A robot's sweeping brush hangs in a tray that follows the floor. x left, y rear, z above floor.

- Brush: 38 mm across, axis y 30, z 19, x ±79.
- Hinge: y -12, z 19, in saddles for 5 mm journals, x ±28 to ±37; slots 3.4 mm wide at x ±28. Swing -1.5 to +4 degrees.
- Chassis floor: z 20, beside the tray at x 90, y 43 to 50. Upper stops: z 53.3, x ±40, y 54.5 to 58.5.
- Spring: 5.5 mm inside, at (0, 45), foot z 42, 3 N.
- Drive on the right face, x -83: 21.6 mm spigot on the brush axis, two 2.2 mm screws at y 22 and 38, z 44.
- Bearing cap on the left face, x 79.3 to 82.8, 21.2 mm wide at its top, z 29.6, sides spreading 3.5 degrees downward, fitted from below.
- Guard underneath at z 8: hooks 6.4 mm wide at x ±60 in front, ±70 behind, catching at z 18.
- Bin seal: slides on a face at y 58.7, x ±60, up to z 48.5.
- 30,000 a year.

The tray is housing, air duct and swing arm in one, so I mould it as a single ABS shell with 2 mm walls. Its chamber has an inside radius of 20.5 mm, which leaves 1.5 mm round the brush. Behind it a throat 114 mm wide outside opens toward the bin and ends in a flat flange, on which the seal can slide while the tray swings.

Two slim arms with 5 mm trunnions reach forward to the hinge. The brush is 42 mm behind it, so +4 degrees lifts it 3 mm and -1.5 degrees lowers it 1 mm. A tab at the left stops the drop on the chassis floor, and the flange's top edge stops the rise.

A peg centres the spring. The right end is built out as a flat seat for the drive, with two screw blocks above. The left end has a tapering notch open at the bottom, so cap and brush come out downward. Four ledges outside catch the guard's hooks.

The model, in CadQuery:

```python
"""Brush tray."""

import math
import cadquery as cq

SIDES = (1, -1)  # left, right


def polar(r, angle, centre=(0, 0)):
    return centre[0] + r * math.cos(math.radians(angle)), centre[1] + r * math.sin(math.radians(angle))


def heading(a, b):
    return math.degrees(math.atan2(b[1] - a[1], b[0] - a[0]))


def swung(point, centre, angle):
    return polar(math.dist(point, centre), heading(centre, point) + angle, centre)


WALL = 2.0
DRAFT, SLIM, SHUT = 1.0, 0.6, 3.5  # usual draft, that of tall walls, and that of edges along which the mould's halves shut
COVE = WALL / 2
SMALL_PILOT = 1.7
HEIGHT = 80
FLOOR_TOP = 20
BRUSH_D = 38
BRUSH = (30, BRUSH_D / 2)
NOTCH = 10.7
TRAY_PIVOT, TRAY_FLOAT, TRAY_ARM_X, TRUNNION_D = (-12, BRUSH[1]), (-1.5, 4), 28, 5  # the brush sinks 1 and rises 3
TRAY_SPRING_AT = (0, 45)
SPRING_PEG = (5.2, 3)
TRAY_X, TRAY_R, TRAY_Z = 83, 22.5, 8
THROAT_X, THROAT_Y, THROAT_Z = 57, 58.7, 42
THROAT_FLANGE, THROAT_FLANGE_Z = (60, 2.2), (14, 48.5)  # the face that the bin's lip seal slides on: half width, thickness
TRAY_GATE = (12, 55.5)
TRAY_SCREWS = [(22, 44), (38, 44)]
HOOKS, HOOK_W, HOOK_Z = [(60, -1), (-60, -1), (70, 1), (-70, 1)], 6.4, 18  # x, front or rear
PIVOT_CAP_X = 34
BEARING = (10, 19, 5)


def level(z):
    return cq.Workplane("XY", origin=(0, 0, z))


def section(x):
    """A workplane in (y, z) at x."""
    return cq.Workplane("YZ", origin=(x, 0, 0))


def block(x, y0, y1, z0, z1, draft):
    """A block from -x to x, narrowing from z0 to z1 by draft."""
    return level(z0).center(0, (y0 + y1) / 2).rect(2 * x, y1 - y0).extrude(z1 - z0, taper=draft)


def cove(body, points, r):
    """Fillets the edges that pass nearest the points."""
    edges = body.edges().vals()
    nearest = [min(edges, key=lambda edge: edge.distance(cq.Vertex.makeVertex(*point))) for point in points]
    return body.newObject(nearest).fillet(r)


def chamber(inset):
    """Brush chamber and throat, outside or inset."""
    (y, z), r = BRUSH, TRAY_R - inset
    tray_x, throat_x, throat_y = TRAY_X - inset, THROAT_X - inset, THROAT_Y + 2 * inset
    arch = (
        section(-TRAY_X).center(y, z).circle(r).extrude(2 * TRAY_X)
        .intersect(block(tray_x, y - 30, y + 30, z, HEIGHT, DRAFT))
    )
    body = arch.union(block(throat_x, y, throat_y, z, THROAT_Z - inset, SHUT))
    # the outside narrows towards the bottom, the inside widens
    spread = (z - TRAY_Z) * math.tan(math.radians(DRAFT)) if inset else 0
    z0, z1 = (TRAY_Z, z) if inset else (z, TRAY_Z)
    lower = block(tray_x + spread, y - r - spread, y + r + spread, z0, z1, DRAFT).union(
        block(throat_x + spread, y - spread, throat_y + spread, z0, z1, DRAFT)
    )
    return body.union(lower)


def drive_seat():
    (y, z), top = BRUSH, TRAY_SCREWS[0][1] + 2.2
    return [(y - 13.5, TRAY_Z), (y + 13.5, TRAY_Z), (y + 14, z), (y + 10.5, top), (y - 10.5, top), (y - 14, z)]


def cap_plan():
    """The end cap's notch in the tray, in (y, z)."""
    y, z = BRUSH
    foot = NOTCH + (z + NOTCH - TRAY_Z) * math.tan(math.radians(SHUT))
    return [(y - foot, TRAY_Z), (y + foot, TRAY_Z), (y + NOTCH, z + NOTCH), (y - NOTCH, z + NOTCH)]


TRAY_STOP = (TRAY_X - 2, TRAY_X + 11, BRUSH[0] + 13, BRUSH[0] + 20)  # the lower stop, which lands on the chassis floor
TRAY_STOP_Z = swung((TRAY_STOP[3], FLOOR_TOP), TRAY_PIVOT, -TRAY_FLOAT[0])[1]

(y, z), (py, _) = BRUSH, TRAY_PIVOT
tray = chamber(0)

arms = [(s * TRAY_ARM_X, (py - 4 + y - 14) / 2) for s in SIDES]
for height in (7, -5):
    tray = tray.union(level(z).pushPoints(arms).rect(2.6, y - 14 - py + 4).extrude(height, taper=SLIM))
for s in SIDES:
    tray = tray.union(
        section(s * TRAY_ARM_X).center(*TRAY_PIVOT).circle(TRUNNION_D / 2).extrude(s * (PIVOT_CAP_X + 3 - TRAY_ARM_X))
    )

# the drive's screws go into these
tray = tray.union(
    level(z + 17)
    .pushPoints([(4.6 - TRAY_X, sy) for sy, _ in TRAY_SCREWS])
    .rect(9, 4.6)
    .extrude(TRAY_SCREWS[0][1] + 2.2 - (z + 17), taper=SLIM)
)
tray = tray.union(section(-TRAY_X).polyline(drive_seat()).close().extrude(1.4))

x0, x1, y0, y1 = TRAY_STOP
tray = tray.union(
    level(TRAY_STOP_Z).center((x0 + x1) / 2, (y0 + y1) / 2).rect(x1 - x0, y1 - y0).extrude(2.5).edges("|Z").fillet(1)
)
tray = tray.union(level(THROAT_Z).center(*TRAY_SPRING_AT).circle(SPRING_PEG[0] / 2).extrude(SPRING_PEG[1], taper=5))

# catches for the guard
tray = tray.union(
    level(HOOK_Z)
    .pushPoints([(x, y + way * TRAY_R) for x, way in HOOKS])
    .rect(HOOK_W + 2, 3.4)
    .extrude(TRAY_Z - HOOK_Z, taper=SLIM)
)

for end in THROAT_FLANGE_Z:
    tray = tray.union(
        block(THROAT_FLANGE[0], THROAT_Y - THROAT_FLANGE[1], THROAT_Y, z, end, SLIM if end > z else DRAFT)
    )

# land for the gate
tray = tray.union(level(THROAT_Z).center(*TRAY_GATE).circle(4.2 / 2).extrude(THROAT_FLANGE_Z[1] - THROAT_Z, taper=DRAFT))

tray = tray.cut(chamber(WALL))
tray = cove(
    tray,
    [(s * (TRAY_X - WALL), *polar(TRAY_R - WALL, 160, BRUSH)) for s in SIDES]
    + [(s * (THROAT_X - WALL - 1), y + TRAY_R, THROAT_Z - WALL) for s in SIDES],
    COVE,
)
tray = cove(tray, [(s * THROAT_X / 2, THROAT_Y - THROAT_FLANGE[1], THROAT_Z) for s in SIDES], COVE)

# tray end holes
spigot = (
    section(-TRAY_X).center(*BRUSH).circle((BEARING[1] + 2.8) / 2).extrude(3)
    .union(section(-TRAY_X).center(y, (TRAY_Z + z) / 2).rect(12, z - TRAY_Z).extrude(3))
)
tray = tray.cut(spigot)
tray = tray.cut(section(-TRAY_X).pushPoints(TRAY_SCREWS).circle(SMALL_PILOT / 2).extrude(8))
tray = tray.cut(section(TRAY_X - 3).polyline(cap_plan()).close().extrude(4))

result = tray
```
